- Function: guides one upright edge of a clear sliding shutter on the inside of a kiosk door, and stops it at both ends. One guide stands on each side.
- Datum: the middle of three door studs, on the door's inner face; "inward" means toward the shutter.
- Studs: M4, at -180, 0 and +180 mm in height, standing 28.5 mm proud. A 3.2 mm nut goes on each.
- Shutter: acrylic, 6 mm thick, 250 mm high, its edge 7.5 mm inward. It travels 210 mm, between -230 and +230 mm.
- Position sensors with an M8x1 thread and one lock nut each: 15.5 mm inward, at heights ±220 mm.
- A locking bolt whose snout has an M8x1 thread 16 mm long, and no nut: 15.5 mm inward, at +23.5 mm, on one side only.
- Push at the stops: 28 N.
- Dry running beside food; 400 a year.

An acrylic pane sliding dry asks for a smooth plastic, so I mill the guide from acetal.

The door itself forms one side of the track. The guide needs only a rebate 7 mm deep, which leaves 1 mm in all across the 6 mm pane, and its wall stands 0.5 mm off the pane's edge. The rebate is 460 mm long, the 250 mm of shutter plus 210 mm of travel, so its closed ends are the stops. They are 8 mm thick.

The body is 24 mm deep. With the nut that makes 27.2 mm, inside the stud's 28.5. Over the rebate 17 mm remains for the M8x1 threads that hold the sensors and the bolt.

Stud and sensor holes are symmetrical about the middle. Turned end for end, the same piece serves both sides, and its bolt hole lands at the right height on the side that needs it.

The model, in build123d:

```python
"""Shutter guide. The closed ends of its rebate stop the shutter.
x runs from the door's inner face into the kiosk, and inward is -y. It is drawn as it stands on the side without the bolt,
so the bolt's hole lies at -23.5; turned end for end, the hole comes to +23.5."""

import math
from build123d import *

X = Vector(1, 0, 0)
Z = Vector(0, 0, 1)
CUT = Mode.SUBTRACT
CLEAR = {3: 3.4, 4: 4.5, 5: 5.5, 6: 6.6, 8: 9}


def polar(r, angle, z=0):
    return Vector(r * math.cos(math.radians(angle)), r * math.sin(math.radians(angle)), z)


def pair(v, about=0):
    return about - v, about + v


SKIN = 1.5
REACH = 225
STATION = {"cups": 75, "spout": 0, "sauce": -30, "topping": -65, "pickup": -105}
PICKUP = Vector(SKIN, polar(REACH, STATION["pickup"]).Y, 1235)
SHUTTER_Z = 1125
SHUTTER_W = 214
SHUTTER_H = 250
SHUTTER_T = 6
SHUTTER_TRAVEL = 210
TRACK_PLAY, TRACK_Y, TRACK_T, TRACK_Z = 0.5, SHUTTER_W / 2 + 7.5, 24, SHUTTER_Z + (SHUTTER_H + SHUTTER_TRAVEL) / 2
TRACK_STUDS, TRACK_EYES = (-180, 0, 180), [(-15.5, z) for z in pair((SHUTTER_H + SHUTTER_TRAVEL) / 2 - 10)]
SHUTTER_X, SHUTTER_MARKS = SKIN + TRACK_PLAY, [(TRACK_Y + y, TRACK_Z + z - raised) for (y, z), raised in zip(TRACK_EYES, (0, SHUTTER_TRAVEL))]
SHUTTER_MARKS.append((-SHUTTER_MARKS[0][0], SHUTTER_MARKS[0][1]))  # a third magnet in the shutter, for the sensor in the other guide
BOLT_D = 5
BOLT = Vector(SKIN + TRACK_T, PICKUP.Y - SHUTTER_MARKS[0][0], SHUTTER_Z + SHUTTER_H + BOLT_D / 2 + 1)


def at(point, way=Z, spin=0):
    """A place whose z points along way. For a level way its y points up."""
    way = Vector(way)
    return Plane(point, x_dir=X if abs(way.Z) > 0.99 else Z.cross(way), z_dir=way).location * Rot(0, 0, spin)


def block(xs, ys, zs, mode=Mode.ADD):
    with Locations((sum(xs) / 2, sum(ys) / 2, sum(zs) / 2)):
        Box(abs(xs[1] - xs[0]), abs(ys[1] - ys[0]), abs(zs[1] - zs[0]), mode=mode)


def bosses(points, way, d, length, mode=Mode.ADD):
    with Locations(*[at(p, way) for p in points]):
        Cylinder(d / 2, length, align=(Align.CENTER, Align.CENTER, Align.MIN), mode=mode)


def holes(points, way, d, depth):
    bosses(points, way, d, depth, CUT)


def panes(plane, centres, w, h, r):
    with BuildSketch(plane) as sketch:
        with Locations(*centres):
            RectangleRounded(w, h, r)
    return sketch.sketch


run, edge = SHUTTER_H + SHUTTER_TRAVEL, SHUTTER_W / 2 + TRACK_PLAY - TRACK_Y
with BuildPart() as part:
    block((0, TRACK_T), (-24, 8), pair(run / 2 + 8))
    extrude(panes(Plane.YZ, [(edge - 20, 0)], 40, run, 3.5), SHUTTER_T + 2 * TRACK_PLAY, mode=CUT)
    holes([(0, 0, z) for z in TRACK_STUDS], X, CLEAR[4], TRACK_T)
    holes([(0, y, z) for y, z in (*TRACK_EYES, (TRACK_EYES[0][0], TRACK_Z - BOLT.Z))], X, 8, TRACK_T)  # tapped M8x1 for sensors and bolt, drawn at the thread's outside diameter

result = part.part
```
